- Top panel of a lift-out electronics unit that holds a light source; it also lets warm air out.
- Datum: the panel's centre, with x along its length.
- It closes an opening 446 mm long. Neighbouring units sit at 152 mm pitch.
- The deck has M4 threads at x = ±229 on the centre line.
- Two bow handles take M4 screws at x = ±213, y = ±47. The screws also hold a sheet chassis, whose lips lie under the panel from x = 194 to 221 at both ends.
- The chassis is earthed, and the panel must be earthed through it.
- A 22 mm rotary switch sits at x = −77 and needs a 22.3 mm hole; its nut is 29 mm wide.
- Up to 70 W of heat rises without a fan. Fingers must stay out.
- The unit lifts by the handles, under 3 kg.
- Two a year.

One flat 6061 sheet, 470 × 149 × 3 mm, covers the opening by 12 mm at each end and leaves 3 mm to the next panel. Laser cutting makes the outline, holes and vents in one operation, which suits two a year.

With no fan, open area matters. Slanted slots 5.5 mm wide lie 12.7 mm apart, so about 40 % of the vent field is open, with 7.2 mm bars between. The slots are too narrow for a finger. They end at x = ±191, short of the chassis lips, so those bear on whole metal.

Around the switch the slots stop with their end centres 30 mm from its axis. That leaves a solid seat for the 29 mm nut. The handle screws clamp panel and chassis together, so lifting loads don't pass through the vents. The sheet is left bare, so that the chassis lips carry the earth to it.

CAD program (CadQuery, mm):

```python
"""Source panel."""

import math
import cadquery as cq

CLEAR = {2: 2.4, 3: 3.4, 4: 4.5, 5: 5.5, 6: 6.6, 8: 9, 10: 11, 12: 13.5}

SWITCH_HOLE = 22.3
PANEL = (470, 149, 3)
PANEL_SCREWS = [(-229, 0, 0), (229, 0, 0)]
SWITCH_X = {"Power panel": 112, "Source panel": -77, "Computer panel": None}
VENT_FIELD = (188, 62)
VENT_PITCH, VENT_WIDTH = 18, 5.5
HANDLE_X = 213
HANDLE_SPAN = 94


def vent_slots(switch):
    """End centres of the slanted slots of a panel; they stop short of its switch."""
    slots, (half_x, half_y) = [], VENT_FIELD
    for c in range(-12 * VENT_PITCH, 13 * VENT_PITCH, VENT_PITCH):
        spans = [(max(-half_x, c - half_y), min(half_x, c + half_y))]
        if switch is not None and abs(c - switch) < 40:
            middle, clear = (c + switch) / 2, math.sqrt(30 ** 2 / 2 - (c - switch) ** 2 / 4)
            spans = [(spans[0][0], middle - clear), (middle + clear, spans[0][1])]
        slots += [((a, c - a), (b, c - b)) for a, b in spans if b - a > 8]
    return slots


name = "Source panel"

switch = SWITCH_X[name]

vents = cq.Workplane("XY")
for (ax, ay), (bx, by) in vent_slots(switch):
    length = math.hypot(bx - ax, by - ay) + VENT_WIDTH
    vents = vents.moveTo((ax + bx) / 2, (ay + by) / 2).slot2D(length, VENT_WIDTH, -45)
vents = vents.extrude(PANEL[2])

screws = (
    cq.Workplane("XY")
    .pushPoints(PANEL_SCREWS)
    .circle(CLEAR[4] / 2)
    .extrude(PANEL[2])
)
handle_screws = (
    cq.Workplane("XY")
    .rarray(2 * HANDLE_X, HANDLE_SPAN, 2, 2)
    .circle(CLEAR[4] / 2)
    .extrude(PANEL[2])
)

part = (
    cq.Workplane("XY")
    .box(*PANEL, centered=(True, True, False))
    .edges("|Z")
    .fillet(2)
    .cut(vents)
    .cut(screws)
    .cut(handle_screws)
)
if switch is not None:
    part = part.cut(
        cq.Workplane("XY").center(switch, 0).circle(SWITCH_HOLE / 2).extrude(PANEL[2])
    )

result = part
```
